To set the end stops for doors up to 1,500 mm long, the operator of a hinge boring machine needs a millimetre rule along the front face of the fence. The fence has a groove for it, 1,700 mm long, 12.4 mm high and 0.8 mm deep, open at both ends, with its lower edge 25.8 mm above the worktop. Doors 16 to 45 mm thick are pushed against this face and slid along it, 200 an hour, and the stops' fingers pass 0.5 mm in front of it; 300 rules a year.

The thicker doors slide across the rule itself, so it must not stand proud of the fence, and its marks must survive rubbing. A strip of 0.8 mm stainless sheet fills the groove's whole depth and leaves no room for glue, so it would stand proud by the glue's film, about 0.1 mm. The rule is therefore cut from 0.6 mm stainless sheet, and lies about 0.1 mm below the fence's face. The marks are laser engraved 0.3 mm deep, which leaves 0.3 mm of metal beneath them, and the strip is cut on the same machine.

It is 12 mm high, 0.2 mm less than the groove above and below, so it drops in without forcing and is glued. It runs the fence's whole 1,700 mm, because a stop may stand anywhere along it.

Ticks are laid out from the middle towards both ends, as doors are located from either end. They stand 1 mm apart and stop 5 mm short of each end. Each starts 0.5 mm above the lower edge and is 3 mm long, with 4.5, 6 and 8 mm at every 5, 10 and 50, so that short distances can be counted off quickly. But without figures the middle looks like any other 50, and a stop 750 mm out has to be counted off over 15 long ticks. So figures 3 mm high stand to the right of the tick at every 50, from 0 in the middle to 800 towards both ends. They begin 0.5 mm above the 4.5 mm ticks, end level with the top of the tick at the 50, and are engraved in strokes as wide and deep as the ticks.

CAD program (FreeCAD, mm):

```python
"""Fence rule, lying flat: the origin is the middle of its glued face, y points up the fence and z out of its front face."""

import FreeCAD as App
import Part
from FreeCAD import Vector

FENCE_L = 1700
RULE_H = 12
RULE_T = 0.6  # the fence's groove is 0.8 deep, and the glue takes about 0.1
TICK_PITCH, TICK_W, TICK_DEPTH, TICK_MARGIN, TICK_INSET = 1, 0.25, 0.3, 5, 0.5
TICK_LENGTHS = {50: 8, 10: 6, 5: 4.5, 1: 3}
FIGURE_H, FIGURE_W, FIGURE_PITCH, FIGURE_START = 3, 1.5, 2.25, 0.75  # the width and the start, from the tick, are to the middle of a stroke
# Figures 0 to 8: where the left and the right stroke begin and end, and where the bars lie, in half heights
FIGURES = [((0, 2), (0, 2), (0, 2)), ((0, 0), (0, 2), ()), ((0, 1), (1, 2), (0, 1, 2)),
           ((0, 0), (0, 2), (0, 1, 2)), ((1, 2), (0, 2), (1,)), ((1, 2), (0, 1), (0, 1, 2)),
           ((0, 2), (0, 1), (0, 1, 2)), ((0, 0), (0, 2), (2,)), ((0, 2), (0, 2), (0, 1, 2))]


def ticks(length, edge, way):
    """Both ends of each tick along x; they start at y = edge, and are longer at each 5, 10 and 50."""
    last = int(length / 2 / TICK_MARGIN - 1) * TICK_MARGIN
    return [((x, edge), (x, edge + way * max(long for each, long in TICK_LENGTHS.items() if x % each == 0)))
            for x in range(-last, last + 1, TICK_PITCH)]


def figures(lines):
    """Strokes of the distance from the middle, to the right of each 50 and level with the top of its tick."""
    strokes = []
    for (x, _), (_, top) in lines:
        if x % max(TICK_LENGTHS) == 0:
            levels = [top - TICK_W / 2 - k * (FIGURE_H - TICK_W) / 2 for k in (2, 1, 0)]
            for k, figure in enumerate(str(abs(x))):
                *sides, bars = FIGURES[int(figure)]
                left = x + FIGURE_START + k * FIGURE_PITCH
                right = left + FIGURE_W
                strokes += [((u, levels[a] - TICK_W / 2), (u, levels[b] + TICK_W / 2)) for u, (a, b) in zip((left, right), sides) if a < b]
                strokes += [((left + TICK_W, levels[bar]), (right - TICK_W, levels[bar])) for bar in bars]
    return strokes


def engrave(shape, lines, top):
    """The lines run along x or y, and stop short of each other."""
    grooves = []
    for (x0, y0), (x1, y1) in lines:
        w, h = max(abs(x1 - x0), TICK_W), max(abs(y1 - y0), TICK_W)
        grooves.append(Part.makeBox(w, h, TICK_DEPTH, Vector((x0 + x1 - w) / 2, (y0 + y1 - h) / 2, top - TICK_DEPTH)))
    return shape.cut(Part.makeCompound(grooves))


RULE_TICKS = ticks(FENCE_L, TICK_INSET - RULE_H / 2, 1)

rule = Part.makeBox(FENCE_L, RULE_H, RULE_T, Vector(-FENCE_L / 2, -RULE_H / 2, 0))

result = engrave(rule, RULE_TICKS + figures(RULE_TICKS), RULE_T)
Part.show(result)
```
